The tread gives a robotic mower's front wheel its grip on wet grass, on banks up to 30°.

- Datum: the wheel's axis and its outer face.
- Wheel: glass-filled polypropylene, 30 mm wide. The rim's outside is 231 mm across at the outer face and 232 at the inner one. The tread has to stay on it for life.
- The axle stands 124 mm above firm ground.
- Fender and skirt leave a radius of 130 mm free.
- Drive: 5 N m peak, which is 40 N at the ground, both ways.
- The mower crosses paths as well as turf, and should not hum or shake there.
- Sun, soil, fertiliser, sharp gravel.
- 16,000 a year.

Grip on wet turf asks for lugs that bite, and smooth running on paths asks that one always touches the ground. I use TPE, injected over the finished wheel. It bonds to polypropylene, so there is no glue and no tyre that could creep round the rim.

The 8 mm between rim and ground are split into a band of about 3 mm and lugs 5 mm high. There are two rows of 20 lugs, staggered by half a pitch, so a lug meets the ground about every 19 mm.

Each lug is 13.5 mm long across the wheel. It is about 6 mm thick at its root and 4.4 at its tip, so that it sheds soil. From the tread's middle it also narrows toward the wheel's face, by 1° a side, so that it leaves a mould that parts at the middle and opens along the axis. If one lug takes all 40 N at its tip, its root bends with 40 × 5 / (13.5 × 6.1² / 6) = 2.4 MPa.

The band is slightly crowned, and its edges are rounded. The lugs end 1.5 mm inside both faces of the wheel.

CAD program (FreeCAD, mm):

```python
"""Front tread."""

import math

import FreeCAD as App
import Part
from FreeCAD import Vector

FRONT_WHEEL = dict(radius=124, lugs=20)
WHEEL_WIDTH, LUG, TREAD = 30, 5, 3


def slope(angle):
    return math.tan(math.radians(angle))


def outline(corners, grow=0, z=0):
    """A closed line through corners (x, y, radius), moved outward by grow."""
    spots = [Vector(c[0], c[1], z) for c in corners]
    count = len(spots)
    sense = math.copysign(1, sum(spots[k - 1].cross(spots[k]).z for k in range(count)))
    bends = []
    for k, spot in enumerate(spots):
        before, after = spot - spots[k - 1], spots[(k + 1) % count] - spot
        a, b = Vector(before).normalize(), Vector(after).normalize()
        turn = math.atan2(a.cross(b).z, a.dot(b))
        half = abs(math.tan(turn / 2))
        radius = min(corners[k][2], 0.48 * min(before.Length, after.Length) / half) if len(corners[k]) > 2 and half > 1e-6 else 0
        radius = radius and max(radius + grow * sense * math.copysign(1, turn), 0.3)
        tip = spot + (a + b).cross(Vector(0, 0, sense)) * (grow / (1 + a.dot(b)))
        middle = tip + (b - a).normalize() * (radius * (1 / math.cos(turn / 2) - 1)) if radius else None
        bends.append((tip - a * (radius * half), middle, tip + b * (radius * half)))
    edges = []
    for k, (start, middle, end) in enumerate(bends):
        edges.append(Part.LineSegment(bends[k - 1][2], start).toShape())
        if middle is not None:
            edges.append(Part.Arc(start, middle, end).toShape())
    return Part.Wire(edges)


def prism(corners, z0, z1, grow=0, draft=0):
    """An outline from z0 to z1; with draft it narrows toward z1."""
    end = grow - abs(z1 - z0) * slope(draft)
    return Part.makeLoft([outline(corners, grow, z0), outline(corners, end, z1)], True, True)


def turned(profile):
    """A half section (r, z, radius) turned about z."""
    section = Part.Face(outline(profile)).rotated(Vector(0, 0, 0), Vector(1, 0, 0), 90)
    return section.revolve(Vector(0, 0, 0), Vector(0, 0, 1), 360)


def around(shape, count, start=0):
    return [shape.rotated(Vector(0, 0, 0), Vector(0, 0, 1), start + 360 * k / count) for k in range(count)]


def rim_line(wheel):
    """Where tread and wheel meet, from the inner face outward."""
    r = wheel["radius"] - LUG - TREAD
    return [(r, -WHEEL_WIDTH), (r - 0.5, 0)]


def wheel_tread(wheel):
    tyre, middle = wheel["radius"] - LUG, -WHEEL_WIDTH / 2
    lug = [(tyre - 2, -3.4), (wheel["radius"], -2.2, 0.8), (wheel["radius"], 2.2, 0.8), (tyre - 2, 3.4)]
    tread = turned([*reversed(rim_line(wheel)), (tyre - 0.6, -WHEEL_WIDTH, 1.2), (tyre, middle), (tyre - 0.6, 0, 1.2)])
    lugs = around(prism(lug, middle, -1.5, draft=1), wheel["lugs"], 180 / wheel["lugs"])
    lugs += around(prism(lug, middle, 1.5 - WHEEL_WIDTH, draft=1), wheel["lugs"])
    return tread.multiFuse(lugs).removeSplitter()


def make_front_tread():
    return wheel_tread(FRONT_WHEEL)


result = make_front_tread()
Part.show(result)
```
